At the foot of a display stand, an upright steel tube, 55 mm outside and 562 mm long, has to be held square on a flat steel base while it is welded, and be stiffened there afterwards. Four ribs, 110 mm high, stand round the joint on the same base. The joint takes a bending moment of up to 290 N m when the loaded stand rolls over a sill. The stand is used indoors, and 20 of these pieces are needed a year.

A sleeve does both jobs: it guides the tube during welding and carries the moment into the base afterwards. I saw it from S235 tube, 60 mm outside with a 3 mm wall, and bore it out, which leaves a wall of 2.4 mm. Tube isn't stocked with that wall, and the usual 2.5 mm would give a bore of 55 mm, with no play for the post. The post's own diameter can be off by as much as the play, so each sleeve is bored 0.2 mm wider than its post measures.

The bore is 55.2 mm. With 0.2 mm of play over a length of 116 mm, the post can lean by at most 0.2 × 562/116 = 1 mm at its top. A short collar would let it lean further.

The length also leaves 6 mm above the 110 mm ribs, so the weld between sleeve and post runs round freely.

Even if the sleeve took the whole moment alone, its section modulus of 6,010 mm³ gives 290,000/6,010 = 48 MPa, a fifth of the steel's yield.

The part in build123d (millimetres):

```python
"""Post socket."""

from build123d import *

ADD = Mode.ADD


def outline(*corners):
    """A sketch through corners (u, v) or (u, v, corner radius)."""
    with BuildSketch(mode=Mode.PRIVATE) as sketch:
        with BuildLine():
            Polyline(*(c[:2] for c in corners), close=True)
        make_face()
        for u, v, radius in (c for c in corners if len(c) == 3):
            fillet(sketch.vertices().sort_by_distance((u, v, 0))[0], radius)
    return sketch.sketch


def turned(*corners, about=Plane.XY, mode=ADD):
    """A profile of (diameter, z) or (diameter, z, chamfer), revolved about a plane's normal."""
    spots, points = [Vector(c[0] / 2, c[1]) for c in corners], []
    for k, (spot, corner) in enumerate(zip(spots, corners)):
        ends = (spots[k - 1], spots[(k + 1) % len(spots)])
        points += [spot + (end - spot).normalized() * corner[2] for end in ends] if len(corner) == 3 else [spot]
    section = Plane(about.origin, about.x_dir, -about.y_dir) * outline(*((p.X, p.Y) for p in points))
    revolve(section, Axis(about.origin, about.z_dir), mode=mode)


SOCKET = (60, 2.4, 116)
bore = SOCKET[0] - 2 * SOCKET[1]
outside = SOCKET[0]
width = SOCKET[2]

with BuildPart() as ring:
    turned((bore, 0), (outside, 0), (outside, width), (bore, width))

result = ring.part
```
